In a portable case this part carries the controls and keeps rain from the electronics below; it lies on a frame inside walls 402 × 297 mm apart, over a 360 × 255 mm opening, and presses a foam gasket of 376 × 271 mm outline and 6 mm width. From the case's centre, with y toward the hinge, M4 threads lie at x ±192, y ±70 and at x 0 and ±130, y ±139.5. It takes a stop button with a 44 mm collar, which the shut lid clears only beyond x 136, y 78; a reset button 9 mm high, both for 22 mm holes with 30 mm blocks beneath; an M16 microphone socket; a stuck-on keypad of 240 × 110 mm; and a sealed 5 mm lead, while the lid's central 265 × 192 mm screen leaves only 6 mm; 100 a year.

A flat sheet that changes whenever a control changes suits laser cutting, with no tool to alter. It is 2 mm aluminium 5052, 396 × 291 mm, which leaves 3 mm to the case's walls all round.

Ten M4 screws, at most 140 mm apart, press the gasket. They stand outside it, so their holes need no seals.

The stop button sits at x 160, y 108. Its collar stays in the lid's free corner, and its block still passes the frame's opening by 4.5 mm. The reset button lies in line with it at y 50, beside the screen, because it is too high to go under it. The keypad covers the slot for its own tail and so seals it. The lead passes a 12 mm hole with a sealing grommet.

The model, in build123d:

```python
"""Control panel."""

from build123d import *

CASE_R = 26
BUTTON_HOLE = 22.3
PANEL = (396, 291)
PANEL_T = 2
DESK_SCREWS = [*[(x, y) for x in (-192, 192) for y in (-70, 70)], *[(x, y) for x in (-130, 0, 130) for y in (-139.5, 139.5)]]
PANEL_RESET = (160, 50)
PANEL_LEAD = (122, 118)
GROMMET = (5, 12, 16)
PANEL_STOP = (160, 108)
PANEL_MIC = (20, 62)
KEYPAD_AT = (-10, -50)
CLEAR = {2: 2.2, 2.5: 2.8, 3: 3.4, 4: 4.5, 5: 5.5, 6: 6.6, 8: 9}

with BuildPart() as panel:
    with BuildSketch():
        RectangleRounded(*PANEL, CASE_R - 6)
        with Locations(*DESK_SCREWS):
            Circle(CLEAR[4] / 2, mode=Mode.SUBTRACT)
        with Locations(PANEL_STOP, PANEL_RESET):
            Circle(BUTTON_HOLE / 2, mode=Mode.SUBTRACT)
        with Locations(PANEL_MIC):
            Circle(16.3 / 2, mode=Mode.SUBTRACT)
        with Locations(KEYPAD_AT):  # the keypad's tail; the keypad seals the slot
            SlotOverall(30, 8, mode=Mode.SUBTRACT)
        with Locations(PANEL_LEAD):  # the screen's lead
            Circle(GROMMET[1] / 2, mode=Mode.SUBTRACT)
    extrude(amount=PANEL_T)

result = panel.part
```
